A drone's rear engine needs a lid that one person can take off while the propeller stays on. Take the datum on the centreline, at the front of the opening and level with the top edges of the fixed cowl sides. At the front the lid continues a cover 420 mm wide at the datum level and 152 mm high. At the rear, 520 mm aft, the outline has shrunk to 278 mm wide and 98 mm high, with a rounded end over a flat grille.

Four M4 threads wait under the skin: at 40 mm aft, 207 mm either side and 9 mm up, and at 440 mm aft, 185 mm either side and 9 mm up. A light streamlined blister is bonded over each lower edge. Suction reaches about 100 N, and the air inside is warm. Twelve are needed a year.

The lid has to follow a double curve, stay light and come off often. I vacuum-form it from polycarbonate, which takes knocks and needs only one simple tool for twelve a year.

The fuselage is widest below the seam, so the lid keeps opening towards its lower edge and lifts off the tool without an undercut. The wall is 2.8 mm. With 100 N of suction each screw holds about 25 N, so four are enough.

The edges are trimmed to leave about 1 mm to the cowl sides and to the cover in front. That lets the lid drop in without rubbing. The four holes are 4.5 mm for M4, drilled square to the skin after trimming, so the screw heads sit flat. There are no flanges or ribs, as the curvature stiffens the sheet.

CAD program (CadQuery, mm):

```python
"""Cowl top. x runs aft from the drone's nose, y to the right and z up; the brief's datum lies at (3260, 0, 860)."""

import math
import cadquery as cq

GAP = 0.5  # half of the gap round a cover; the sealing tape in it is left off
CLEAR = {3: 3.4, 4: 4.5, 5: 5.5, 6: 6.6, 8: 9, 10: 11, 12: 12.5}
HULL_WALL = 2.8
HALF, KEEL, WAIST, CROWN = 220, 498, 770, 1012
FULL_TOP, FULL_BELLY, DEADRISE = 2.3, 4, 0.03
NOSE_Z = 620
NOSE_LENGTH = 1100
FIREWALL = 3260
COWL_END = 3780
COWL_TAPER, COWL_NARROWS, COWL_DROPS, COWL_ROUND = 3300, 40, 18, 70
REAR_SEAM = 860
COWL_TOP_TABS = ((3300, 23.5), (3700, 24))


def hull_point(x, angle):
    grown = 1 - max(1 - x / NOSE_LENGTH, 0) ** 2
    taper = max((x - COWL_TAPER) / (COWL_END - COWL_TAPER), 0) ** 2
    tuck = COWL_ROUND - math.sqrt(COWL_ROUND**2 - max(x - COWL_END + 0.87 * COWL_ROUND, 0) ** 2)
    waist = NOSE_Z + (WAIST - NOSE_Z) * grown**1.2
    c, s = math.cos(math.radians(angle)), math.sin(math.radians(angle))
    full = 2 + ((FULL_TOP + 0.7 * taper if s > 0 else FULL_BELLY) - 2) * grown
    reach = (abs(c) ** full + abs(s) ** full) ** (-1 / full)
    y = (HALF * grown**0.5 - COWL_NARROWS * taper - tuck) * reach * c
    up = NOSE_Z + (CROWN - NOSE_Z) * grown**0.66 - COWL_DROPS * taper - tuck - waist
    down = waist - NOSE_Z + (NOSE_Z - KEEL) * grown**0.35 - tuck - DEADRISE * abs(y)
    return cq.Vector(x, y, waist + (up if s > 0 else down) * reach * s)


def hull_normal(x, angle):
    around = hull_point(x, angle + 0.01) - hull_point(x, angle - 0.01)
    along = hull_point(x + 0.1, angle) - hull_point(x - 0.1, angle)
    return around.cross(along).normalized()


def spot(x, angle):
    """A place on the skin: z points out, x aft."""
    out = hull_normal(x, angle)
    return cq.Plane(hull_point(x, angle), cq.Vector(1, 0, 0) - out * out.x, out)


def hull_section(x, inset=0):
    """The outline at x, inset under the skin, as a wire."""
    points = []
    for angle in range(-90, 271, 6):
        source = x
        for _ in range(3 if inset else 0):
            source = x + inset * hull_normal(source, angle).x
        point = hull_point(source, angle) - hull_normal(source, angle) * inset
        points.append(cq.Vector(x, point.y, point.z))
    return cq.Wire.assembleEdges(
        [cq.Edge.makeSpline(half, parameters=list(range(31))) for half in (points[:31], points[30:])]
    )


def hull(stations, inset=0):
    return cq.Workplane(obj=cq.Solid.makeLoft([hull_section(x, inset) for x in stations]))


COWL_STATIONS = (FIREWALL - 20, FIREWALL + 5, *[COWL_END + 2 - (COWL_END - COWL_TAPER - 28) * (k / 20) ** 2.4 - 1.5 * k for k in range(20, -1, -1)])


def seam_spots(tabs):
    return [spot(x, a) for x, angle in tabs for a in (angle, 180 - angle)]


def hull_skin(stations):
    return hull(stations).cut(hull(stations, HULL_WALL))


bottom = REAR_SEAM + 2 * GAP
limits = cq.Workplane("XY", origin=(FIREWALL + GAP, -300, bottom)).box(
    COWL_END - FIREWALL - GAP, 600, 1100 - bottom, centered=False
)

cowl = hull_skin(COWL_STATIONS).intersect(limits)
for place in seam_spots(COWL_TOP_TABS):
    cowl = cowl.cut(cq.Workplane(place).workplane(offset=-8).circle(CLEAR[4] / 2).extrude(13))

result = cowl
```
